Our air cylinders go out as single parcels, and the rod's thread is what gets damaged when one is dropped. Please design a cover for it.

The thread is M16 x 1.5, with a 1.2 mm bevel at the tip. A nut sits on it, its front face 18 mm behind the tip. Everything from there forward should be covered. The carton leaves 30 mm in front of the tip.

The cover must stay on through transport, go on by hand at the end of the line, and come off by hand without a tool. The customer throws it away afterwards, so it should cost next to nothing. The thread is lightly oiled. 50,000 a year.

A soft cap that grips by its own stretch needs no thread or clip. TPE gives the stretch and takes knocks, and a one-piece moulding is cheap at this number.

The hollow is 15.8 mm across at the mouth and narrows by 0.7° a side, so it is 0.2 mm tighter than the thread at the mouth and about 0.6 mm tighter at the tip. It starts easily over the bevel and holds harder as it goes on. The same taper is the draft that lets the moulding leave its core.

At 23 mm long, pushed up to the nut, it covers all 18 mm of thread. Its closed end stands 5 mm ahead of the tip, of which 3.4 mm is air, so a knock on the end first has to push the soft crown in. The wall is 1.6 mm and the outer edge is rounded by 2.5 mm.

The part in CadQuery (millimetres):

```python
"""Thread protector."""

import math
import cadquery as cq

PROTECTOR_OD, PROTECTOR_L, PROTECTOR_WALL, PROTECTOR_EDGE, PROTECTOR_CROWN, PROTECTOR_DRAFT = 19, 23, 1.6, 2.5, 1, 0.7


def arc_point(center, radius, angle):
    """The point of an arc at an angle (in radians) from straight up."""
    return center[0] + radius * math.sin(angle), center[1] + radius * math.cos(angle)


def protector_form(inset):
    """The protector's outside, or with an inset its hollow; the mouth is z = 0."""
    r, rim = PROTECTOR_OD / 2 - inset, PROTECTOR_L - PROTECTOR_CROWN - inset
    draft = math.radians(PROTECTOR_DRAFT)
    top_r = r - rim * math.tan(draft)
    top, edge = PROTECTOR_L - inset, PROTECTOR_EDGE - inset

    # The crown's arc is level at the axis and would meet the wall at (top_r, rim)
    crown_r = (top_r**2 + PROTECTOR_CROWN**2) / (2 * PROTECTOR_CROWN)
    crown_center = (0, top - crown_r)

    # The edge's arc is tangent to the crown and to the drafted wall
    reach = r * math.cos(draft) - edge - crown_center[1] * math.sin(draft)
    crown_end = math.asin(reach / (crown_r - edge)) - draft
    wall_end = math.pi / 2 - draft
    edge_center = arc_point(crown_center, crown_r - edge, crown_end)

    return (
        cq.Workplane("XZ")
        .moveTo(0, 0)
        .lineTo(r, 0)
        .lineTo(*arc_point(edge_center, edge, wall_end))
        .threePointArc(
            arc_point(edge_center, edge, (wall_end + crown_end) / 2),
            arc_point(edge_center, edge, crown_end),
        )
        .threePointArc(arc_point(crown_center, crown_r, crown_end / 2), (0, top))
        .close()
        .revolve(360, (0, 0, 0), (0, 1, 0))
    )


outside, hollow = protector_form(0), protector_form(PROTECTOR_WALL)
protector = outside.cut(hollow)

result = protector
```
